- Fixed under a drone's belly, it carries a 350 g camera unit that slides on from the front and comes off without tools.
- Datum: the camera's pan axis and the belly's flat underside; y rearward.
- Belly: four 2.2 mm screws from inside, at (±10.9, −28) and (±10.9, +10). Its flat ends at y −33 and the hull curves up ahead of it; from y −44 forward, 6 mm above the flat's level is free.
- Camera unit: four claws, 14 long, centred on y ±14. They reach in to x ±14.7; the walls under them stand at ±17.4. The claws bear 5.6 below the belly, two runners at x ±12 to ±13.7 bear 7.6 below it. Home position: the rear claws end at y +21.
- A ridge on the unit, 17 wide, tops out 8.3 below the belly; its upright front face is at y −26.9.
- A spring contact block, 15 x 6, passes through at y +24.
- Load: 10 N at 3 g, any direction.
- Volume: 20,000 a year.

The rail needs a spring catch and a stiff sliding plate in one, which PA6-GF30 gives as a single moulding.

The plate is 34.6 mm wide and 1.8 mm thick, so claws and runners each have 0.1 mm of play and the camera doesn't rattle far. A U-shaped web, 28 mm wide, holds it 5.7 mm off the belly and leaves the edges free for the claws. From y +21 the plate is 2.5 mm wider each side, which stops the unit at home.

Two slots free a tab in the middle, 14.8 mm wide and 42 mm long. Its barb hangs 1.9 mm down and drops in front of the unit's ridge, overlapping it by 1.1 mm. Pushing the tab's front end up 4 mm lifts the barb by about 1.5 mm. An upstand stiffens that end across its width. Strain at the tab's root is 1.5 x 1.8 x 4 / 42² = 0.6 %.

Four bosses take the screws, and a window takes the contact block.

The part in build123d (millimetres):

```python
"""Gimbal rail, drawn in the drone's coordinates: z is up, the pan axis at y = -42 and the belly's underside at z = 168.5."""

import math
from build123d import *

CUT = Mode.SUBTRACT
DRAFT = 0.8  # on moulded walls, degrees
PILOT = 1.8
ROOT_R = 0.7
BELLY_Z = 168.5
PAN_Y = -42
RAIL_Y, RAIL_Z, RAIL_T, RAIL_HALF, RAIL_WEB = (-78, -6), 161, 1.8, 17.3, 14
RAIL_SCREWS = [(10.9, -70), (10.9, -32)]
TAB_ROOT = -46
TAB_END = -88
TAB_HALF = 7.4
TAB_BARB = -69
CONTACT_Y, CONTACT_SIZE = 24, (15, 6)  # behind the pan axis
CLAW_Y, CLAW_LENGTH = 14, 14


def tan(a):
    return math.tan(math.radians(a))


def both(*spots):
    """The places and their mirror images across x = 0."""
    return [(s * x, *rest) for x, *rest in spots for s in (1, -1)]


def oblong(x0, x1, y0, y1):
    return [(x0, y0), (x1, y0), (x1, y1), (x0, y1)]


def mirrored(half):
    """A whole outline from its right half."""
    return [*half, *[(-x, y) for x, y in reversed(half) if x]]


ALONG_X = Plane.YZ  # sketch (y, z), height x


def outline(points, r=0):
    """A flat face through the points, with corners of radius r."""
    turn = sum(a[0] * b[1] - b[0] * a[1] for a, b in zip(points, [*points[1:], points[0]]))
    face = Face(Wire.make_polygon(points if turn > 0 else points[::-1]))
    return face.fillet_2d(r, face.vertices()) if r else face


def sketch(shape, z=0, r=0, on=Plane.XY):
    """An outline, as points or a face, drawn at height z over a plane."""
    face = shape if isinstance(shape, Face) else outline(shape, r)
    return on * Pos(0, 0, z) * (face if face.normal_at().Z > 0 else -face)


def prism(shape, z0, z1, draft=0, r=0, on=Plane.XY):
    """An outline drawn at height z0 and extruded to z1; a positive draft narrows it on the way."""
    face = Pos(0, 0, z0) * (shape if isinstance(shape, Face) else outline(shape, r))
    if not draft:
        return on * Solid.extrude(face, (0, 0, z1 - z0))
    far = face.outer_wire().offset_2d(-abs(z1 - z0) * tan(draft), kind=Kind.INTERSECTION)
    return on * Solid.make_loft([face.outer_wire(), Pos(0, 0, z1 - z0) * far], ruled=True)


def peg(at, d, z0, z1, draft=0, on=Plane.XY):
    """A round boss or hole, d across at height z0; a positive draft narrows it toward z1."""
    far = d - 2 * abs(z1 - z0) * tan(draft)
    (low, d0), (high, d1) = sorted([(z0, d), (z1, far)])
    base = Plane((*at, low))
    return on * (Solid.make_cone(d0 / 2, d1 / 2, high - low, base) if draft else Solid.make_cylinder(d / 2, high - low, base))


def block(x0, x1, y0, y1, z0, z1):
    return prism(oblong(x0, x1, y0, y1), z0, z1)


def inside_corners(piece):
    """The edges at which two faces meet in a sharp inside corner."""
    sides = {}
    for face in piece.faces():
        for edge in face.edges():
            sides.setdefault(edge, []).append(face)
    return ShapeList(edge for edge, (a, *others) in sides.items() for b in others
                     if a.normal_at(edge @ 0.5).cross(b.normal_at(edge @ 0.5)).dot(edge % 0.5) < -0.6)


def roots(piece, z):
    """The inside corners in which walls, ribs and bosses stand on the floor at that height."""
    rims = {edge for face in piece.faces().filter_by(Plane.XY) if abs(face.center().Z - z) < 0.01 and face.area > 10 for edge in face.edges()}
    return inside_corners(piece).filter_by(lambda edge: edge in rims)


def upright_corners(piece, height):
    """The inside corners between walls of that height or more."""
    return inside_corners(piece).filter_by(lambda edge: abs((edge @ 1 - edge @ 0).Z) > height)


def tab_slots():
    return [block(s * TAB_HALF, s * (TAB_HALF + 1.1), RAIL_Y[0] - 1, TAB_ROOT, RAIL_Z - 1, RAIL_Z + RAIL_T + ROOT_R) for s in (1, -1)]


def contact_window(y, z):
    return prism(oblong(-CONTACT_SIZE[0] / 2 - 0.05, CONTACT_SIZE[0] / 2 + 0.05, y - CONTACT_SIZE[1] / 2 - 0.05, y + CONTACT_SIZE[1] / 2 + 0.05),
                 z - 3, z + 3)


(front, back), top, stop = RAIL_Y, RAIL_Z + RAIL_T, PAN_Y + CLAW_Y + CLAW_LENGTH / 2
web = [(RAIL_WEB, front), (RAIL_WEB, back), (-RAIL_WEB, back), (-RAIL_WEB, front), (1.5 - RAIL_WEB, front), (1.5 - RAIL_WEB, back - 1.5),
       (RAIL_WEB - 1.5, back - 1.5), (RAIL_WEB - 1.5, front)]
with BuildPart() as rail:
    extrude(sketch(mirrored([(TAB_HALF, TAB_END), (TAB_HALF, front), (RAIL_HALF - 1.5, front), (RAIL_HALF, front + 4), (RAIL_HALF, stop),
                             (RAIL_HALF + 2.5, stop), (RAIL_HALF + 2.5, back)]), RAIL_Z), top - RAIL_Z)
    add([prism(web, top, BELLY_Z, DRAFT), prism(oblong(-TAB_HALF, TAB_HALF, TAB_END, TAB_END + 1.6), top, top + 2.9)])
    fillet(upright_corners(rail, 4), 2 * ROOT_R)
    add([peg(at, 4.4, top, BELLY_Z, DRAFT) for at in both(*RAIL_SCREWS)])
    fillet(roots(rail, top), ROOT_R)
    extrude(sketch([(TAB_BARB - 4, RAIL_Z), (TAB_BARB - 0.8, RAIL_Z - 1.9), (TAB_BARB, RAIL_Z - 1.9), (TAB_BARB, RAIL_Z)], 0.5 - TAB_HALF,
                   on=ALONG_X), 2 * TAB_HALF - 1)
    add([*tab_slots(), contact_window(PAN_Y + CONTACT_Y, RAIL_Z), *[peg(at, PILOT, top - 0.3, BELLY_Z) for at in both(*RAIL_SCREWS)]], mode=CUT)

result = rail.part
```
